The outer edge of a robotic hand's palm needs a soft contact pad, so that hard plastic does not meet tables and people there. It is glued into a flat-bottomed pocket 10.2 mm wide and 16.7 mm long, whose corners are cut at 45° by about 3 mm. The skin around the pocket is curved and rises 0.5 to 2.2 mm above the pocket's floor. The pad must stand out of it everywhere, but no more than 4 mm above the floor. It sees knocks and rubbing by hand in dry rooms, and its edge must not peel. We build 100 hands a year, with one pad each.

The highest skin is 2.2 mm above the floor, so a pad 3 mm thick stands out by at least 0.8 mm everywhere. NBR is soft, resists skin grease and can be glued.

The outline is 10 × 16.5 mm with 45° corners, 0.1 mm inside the pocket wall all round. That centres the pad and leaves a little room for glue.

The sides rise almost straight for 1.8 mm, so over most of the edge the pocket wall shields the glue line from peeling. Above that they slope inward by about 1.2 mm, so a rubbing hand slides over the pad.

It is pressed in a simple mould that parts at the glued face. The whole shape narrows away from that face, by 0.05 mm even on the steep part, so it comes out of a single cavity without a core.

The model, in CadQuery:

```python
"""Side pad."""

import cadquery as cq

SIDE_PAD_W = 10
SIDE_PAD_H = 16.5
SIDE_PAD_T = 3


def side_pad_outline(grow):
    w, h = SIDE_PAD_W / 2 + grow, SIDE_PAD_H / 2 + grow
    return [(-w + 3, -h), (w - 3, -h), (w, -h + 3), (w, h - 3), (w - 3, h), (-w + 3, h), (-w, h - 3), (-w, -h + 3)]


pad = (
    cq.Workplane("XY")
    .polyline(side_pad_outline(0)).close()
    .workplane(offset=SIDE_PAD_T - 1.2)
    .polyline(side_pad_outline(-0.05)).close()
    .workplane(offset=1.2)
    .polyline(side_pad_outline(-1.2)).close()
    .loft(ruled=True)
)

result = pad
```
